Needed: the last gear of a small servo, 100,000 a year. It also carries the output in its bearings. Heights are from the lower bearing's underside, in mm.

- Bearings 7 × 13 × 3 at 0 to 3 and 12.5 to 15.5. Their outer rings are already fixed in the case, and the wheel is put in and taken out by hand.
- Driving pinion: hardened, 9 teeth, module 0.4, 20°, shift +0.45, at 9.4 centres, ratio 4.22:1, teeth from 3.3 to 10.0.
- Room: a fixed plate up to 3.0 outside the lower bearing; a case wall 8.0 from the axis; another wheel, radius 5.27, at the pinion's centre from 10.0 to 12.2.
- Output shaft from above: hexagon 4.3 across flats from 4.0 to 9.5, then Ø5. It must not pull out or rock.
- A plastic sensor coupling enters the same hexagon from below.
- Stall: 1.42 N·m, often.

Teeth and journals are one piece, so no joint lies between the gear and its bearings. The ratio gives 38 teeth, 15.64 mm across the tips, inside the case wall.

Stall puts 1.42 / 0.0076 = 187 N on them. The face takes 5.9 of the 7.0 mm between plate and neighbouring wheel, with 0.4 free below and 0.7 above, which brings the root to about 340 MPa. Tempered steel would bear that, but not the 1560 MPa or so on the flanks at the pitch point. That calls for case-hardened 16MnCr5.

The blank is turned from both ends, broached with one 4.31 hexagon for shaft and coupling, hobbed and hardened. Journals and bore are then ground, as hardening moves them. The journals are 6.99, a slide fit by hand. The 7.8 hub passes the neighbouring wheel and forms the shoulders, with 0.1 of end play.

The bore grips the Ø5 shaft 0.025 tight from 9.5 to 12.1 only. Above that it opens to 5.2, so the press does not swell the upper journal.

The part in build123d (millimetres):

```python
"""Output wheel."""

import math
from collections import namedtuple
from build123d import *

def polar(start, radius, degrees):
    return start[0] + radius * math.cos(math.radians(degrees)), start[1] + radius * math.sin(math.radians(degrees))


LEAD_IN = 0.3
Gear = namedtuple("Gear", "module teeth shift thinning")
PRESSURE_ANGLE, SHIFT, THINNING = 20, 0.45, 0.02
COATED_THINNING = 0.065  # a wheel whose mesh has an anodised gear: 0.06 of backlash is left after the coat
PINION_TIP_CUT, TOOTH_CHAMFER = 0.15, 0.1  # modules off a pinion's tips; at the ends of the teeth
MESHES = [(Gear(m, small, SHIFT, THINNING), Gear(m, large, -SHIFT, thinning))
          for m, small, large, thinning in ((0.3, 9, 32, COATED_THINNING), (0.3, 10, 35, COATED_THINNING), (0.3, 9, 34, THINNING), (0.4, 9, 38, THINNING))]
(MOTOR_PINION, FIRST_WHEEL), (FIRST_PINION, SECOND_WHEEL), (SECOND_PINION, THIRD_WHEEL), (THIRD_PINION, OUTPUT_WHEEL) = MESHES
END_PLAY = 0.1
BEARING_BORE = 7
BEARING_W = 3
LOWER_Z = 11.5
UPPER_Z = 24
JOURNAL_PLAY = 0.01
SEAL_Z = UPPER_Z + BEARING_W
SHANK_D, HEX_AF, HEX_Z, HEX_L, HUB_PRESS = 5, 4.3, 15.5, 5.5, 0.025  # drive between shaft and wheel
OUTPUT_Z, OUTPUT_FACE, HUB_D = 14.9, 5.9, 7.8


def turned(profile, at=(0, 0)):
    """The solid of a (radius, z) profile about an upright axis."""
    with BuildPart() as solid:
        with BuildSketch(Plane(origin=(*at, 0), x_dir=(1, 0, 0), z_dir=(0, -1, 0))):
            Polygon(*profile, align=None)
        revolve(axis=Axis((*at, 0), (0, 0, 1)))
    return solid.part


def tip_radius(gear):
    return gear.module * (gear.teeth / 2 + 1 + gear.shift - PINION_TIP_CUT * (gear.shift > 0))


def tooth_gaps(gear, thinner=0):
    """All gaps of an involute gear, with a tooth on +X."""
    m, z, x, thinning = gear
    angle = math.radians(PRESSURE_ANGLE)
    base, root, tip = m * z / 2 * math.cos(angle), m * (z / 2 - 1.25 + x), tip_radius(gear) + 0.01
    involute = lambda a: math.tan(a) - a
    tooth = (math.pi * m / 2 + 2 * x * m * math.tan(angle) - thinning - thinner) / (m * z) + involute(angle)
    half = lambda r: math.degrees(math.pi / z - tooth + involute(math.acos(min(base / r, 1))))
    start = max(base, root)
    with BuildSketch() as gap:
        with BuildLine():
            for side in (1, -1):
                flank = [polar((0, 0), r, side * half(r)) for r in (start, 0.6 * start + 0.4 * tip, tip)]
                ThreePointArc(*flank)
                Line(flank[-1], (tip + m, 0))
                if root < base:
                    Line(polar((0, 0), root, side * half(root)), flank[0])
            ThreePointArc(polar((0, 0), root, half(root)), (root, 0), polar((0, 0), root, -half(root)))
        make_face()
    with BuildSketch() as gaps:
        with PolarLocations(0, z, start_angle=180 / z):
            add(gap.sketch)
    return gaps.sketch


def disc_blank(gear, width):
    """Outside of a plain gear blank, as (radius, z) from the lower face to the upper."""
    tip, c = tip_radius(gear), TOOTH_CHAMFER
    return [(tip - c, 0), (tip, c), (tip, width - c), (tip - c, width)]


WHEEL_L, WHEEL_FOOT, WHEEL_SHOULDER = SEAL_Z - END_PLAY - LOWER_Z, OUTPUT_Z - LOWER_Z, UPPER_Z - END_PLAY - LOWER_Z
JOURNAL_D = BEARING_BORE - JOURNAL_PLAY
HUB_BORE, HUB_BORE_Z = SHANK_D - HUB_PRESS, HEX_Z + HEX_L - LOWER_Z  # the shaft is pressed home on this step
HUB_CLEAR = SHANK_D + 0.2  # the press stops short of the upper journal, which keeps its size
HEX_PLAY, HUB_MOUTH = 0.01, 0.2


def wheel_outline(journal=JOURNAL_D):
    r, end, hub = journal / 2, JOURNAL_D / 2 - LEAD_IN, HUB_D / 2
    return [(end, 0), (r, r - end), (r, BEARING_W), (hub, BEARING_W), (hub, WHEEL_FOOT),
            *((radius, WHEEL_FOOT + z) for radius, z in disc_blank(OUTPUT_WHEEL, OUTPUT_FACE)),
            (hub, WHEEL_FOOT + OUTPUT_FACE), (hub, WHEEL_SHOULDER), (r, WHEEL_SHOULDER), (r, WHEEL_L - r + end), (end, WHEEL_L)]


def hub_bore(bore=HUB_BORE):
    """From the upper end down to the step."""
    r, clear = bore / 2, HUB_CLEAR / 2
    return [(clear + HUB_MOUTH, WHEEL_L), (clear, WHEEL_L - HUB_MOUTH), (clear, WHEEL_SHOULDER), (r, WHEEL_SHOULDER - LEAD_IN), (r, HUB_BORE_Z)]


def hexagon(over):
    with BuildSketch() as section:
        RegularPolygon((HEX_AF + over) / 2, 6, major_radius=False)
    return section.sketch


pilot = HEX_AF / 2
with BuildPart() as wheel:
    add(turned(wheel_outline() + hub_bore() + [(pilot, HUB_BORE_Z), (pilot, LEAD_IN), (pilot + LEAD_IN, 0)]))
    extrude(tooth_gaps(OUTPUT_WHEEL), WHEEL_L, mode=Mode.SUBTRACT)
    extrude(hexagon(HEX_PLAY), HUB_BORE_Z, mode=Mode.SUBTRACT)

result = wheel.part
```
